A robot arm stands on a column inside a vehicle's cabinet. The column also carries electrical units. Heights are from the base plate on which it stands.

- The underside of the arm's mounting plate is at 658 mm.
- The arm brings 48 kg with its load, a steady moment of 280 N·m and peaks of 433 N·m. The top may tip by 0.15 mrad under the steady moment.
- Left face: a controller with M5 screws at heights 198 and 544, ±51 mm across. The arm's cables, two of 4 mm and one of 2.6, enter at 606 through a bush for a 25 mm hole and go up inside.
- Right face: two drives, M5 at 188, 354, 448 and 614, ±36 mm.
- Front face: a router, M5 at 473 and 609, ±26 mm.
- Rear face: a cable clip, one M5 at 192.5.
- A tray stands 107 mm behind the arm's axis.
- Indoors; 100 a year.

Stiffness decides here. A square tube of 150 x 150 x 5 mm has a second moment of about 9.8 million mm⁴. Under 280 N·m its top tips by 280,000 x 658 / (210,000 x 9.8 million) = 0.09 mrad, against 0.15 allowed. The 433 N·m peak gives only about 3 MPa.

Square tube also offers four flat faces for the units, which a round one would need brackets for. Its rear face lies 75 mm from the arm's axis, 32 mm clear of the tray. It is a stock S235 section, so the work is a saw cut to 658 mm and drilling, and both ends can be welded.

The 5 mm wall gives an M5 thread six turns, so all 17 screws go straight into it without nuts that nobody could reach inside. One 25 mm hole, 606 mm up in the left face, lets the arm's cables in.

The model, in CadQuery:

```python
"""Pedestal."""

import cadquery as cq

SKIRT_Z = 213
CABINET_Z = 892
MAIN_T = 6
MAIN_TOP = SKIRT_Z + MAIN_T
PEDESTAL = 150
PEDESTAL_T = 5
TOP_T = 15
TOP_Z = CABINET_Z - TOP_T
CABLE_HOLE = 25
SCREW_HOLE = 5

# length and width of the cases that hang on the pedestal
WHEEL_DRIVE = (180, 100)
ARM_CONTROLLER = (360, 130)
ROUTER = (150, 80)
CLIP_SCREW = 11.5


def side(x, y, z):
    """A workplane on the side that looks along (x, y), at height z of the product; its x points up."""
    origin = (x * PEDESTAL / 2, y * PEDESTAL / 2, z - MAIN_TOP)
    return cq.Workplane(cq.Plane(origin=origin, xDir=(0, 0, 1), normal=(x, y, 0)))


def ear_screws(case):
    """Spacing and count of the screws in the ears of a case."""
    length, width = case
    return length - 2 * 7, width - 2 * 14, 2, 2


bore = (
    cq.Workplane("XY")
    .rect(PEDESTAL - 2 * PEDESTAL_T, PEDESTAL - 2 * PEDESTAL_T)
    .extrude(TOP_Z - MAIN_TOP)
    .edges("|Z")
    .fillet(PEDESTAL_T)
)

tube = (
    cq.Workplane("XY")
    .rect(PEDESTAL, PEDESTAL)
    .extrude(TOP_Z - MAIN_TOP)
    .edges("|Z")
    .fillet(2 * PEDESTAL_T)
    .cut(bore)
)

for case, place in (
    (ARM_CONTROLLER, side(0, 1, 590)),
    (WHEEL_DRIVE, side(0, -1, 490)),
    (WHEEL_DRIVE, side(0, -1, 750)),
    (ROUTER, side(1, 0, 760)),
):
    tube = tube.copyWorkplane(place).rarray(*ear_screws(case)).hole(SCREW_HOLE, PEDESTAL_T)

tube = tube.copyWorkplane(side(-1, 0, 400)).pushPoints([(CLIP_SCREW, 0)]).hole(SCREW_HOLE, PEDESTAL_T)
tube = tube.copyWorkplane(side(0, 1, 825)).pushPoints([(0, 0)]).hole(CABLE_HOLE, PEDESTAL_T)

result = tube
```
